Between a motor's power plug and its wiring board, this contact carries 2.7 A continuously and 8.1 A at peak. Let x run rearward from the middle of the plug's blade and y outward from the shaft's axis: the plug takes a blade 1.5 mm wide and 0.6 mm thick whose tip is at y 39.6, and the board, from x 5.1 to 6.3, has a 1.1 mm hole at y 28.7. The steel core fills everything below y 28.8 as far back as x 0.3 and must stay at least 1 mm away; resin encloses the contact below y 35.8. Each motor has two, so 200,000 are needed a year.

Everything the contact joins lies in one plane, so it is a flat blank of 0.6 mm brass with no bends. It is stamped from strip and gilt for the plug.

The blade is 1.5 mm wide with rounded tip corners that lead into the plug. A leg 0.8 mm high passes through the board and stands 0.8 mm proud for solder. Its diagonal is 1 mm, which fits the 1.1 mm hole. At 0.8 x 0.6 mm it carries 5.6 A/mm² at rated current.

The core decides the path between them. A blade that ran straight down to y 28.7 and then turned rearward would cut into the core's edge. The contact therefore slants from y 31.7 back to x 3 and passes the edge with about 1.4 mm to spare.

The model, in OpenSCAD:

```openscad
// Long power contact.

$fn = 96;

SHEET = 0.35;
SHEETS = 126;
STACK_Z = 16.2;
STACK = SHEET * SHEETS;
BOARD_SEAT = [1.5, 3, 4.8];
WIRING_Z = STACK_Z + STACK + BOARD_SEAT[2];
WIRING_T = 1.2;
POWER_Z = 60;
CONTACT_T = 0.6;
BLADE_W = 1.5;
LEG_W = 0.8;
BLADE_TOP = 39.6;
// this contact's leg is the low one; those beside it have theirs at LEG_HIGH, for creepage
LEG_HIGH = 32;
LEG_LOW = 28.7;
LEG_PROUD = 0.8;

function unit(v) = v / norm(v);

// The arc that rounds corner p, on the way from point a to point c.
function corner_arc(a, p, c, radius) =
    let (
        u = unit(a - p),
        v = unit(c - p),
        angle = acos(u * v),
        middle = p + unit(u + v) * radius / sin(angle / 2),
        first = p + u * radius / tan(angle / 2) - middle,
        start = atan2(first[1], first[0]),
        sweep = sign(cross(-u, v)) * (180 - angle),
        steps = $fn / 4
    )
    [for (i = [0 : steps])
        middle + radius * [cos(start + sweep * i / steps), sin(start + sweep * i / steps)]];

// A face from [x, y, corner radius] points.
module rounded(corners) {
    n = len(corners);
    xy = [for (corner = corners) [corner[0], corner[1]]];
    polygon([
        for (i = [0 : n - 1])
            each corner_arc(xy[(i + n - 1) % n], xy[i], xy[(i + 1) % n], corners[i][2])
    ]);
}

// A flat blade with its solder leg: x runs rearward from the blade's middle, y is the height over the shaft.
module contact_profile(leg) {
    b = BLADE_W / 2;
    w = LEG_W / 2;
    end = WIRING_Z + WIRING_T + LEG_PROUD - POWER_Z;
    drop = LEG_HIGH - leg;  // a low leg slants back, away from the core
    rounded([
        [-b, BLADE_TOP, 0.6],
        [b, BLADE_TOP, 0.6],
        [b, LEG_HIGH - 0.2, 0.3],
        [b + 0.9 * drop, leg + w, 0.3],
        [end, leg + w, 0.3],
        [end, leg - w, 0.3],
        [0.9 * drop, leg - w, 0.3],
        [-b, LEG_HIGH - w, 0.3]
    ]);
}

linear_extrude(height = CONTACT_T)
    contact_profile(LEG_LOW);
```
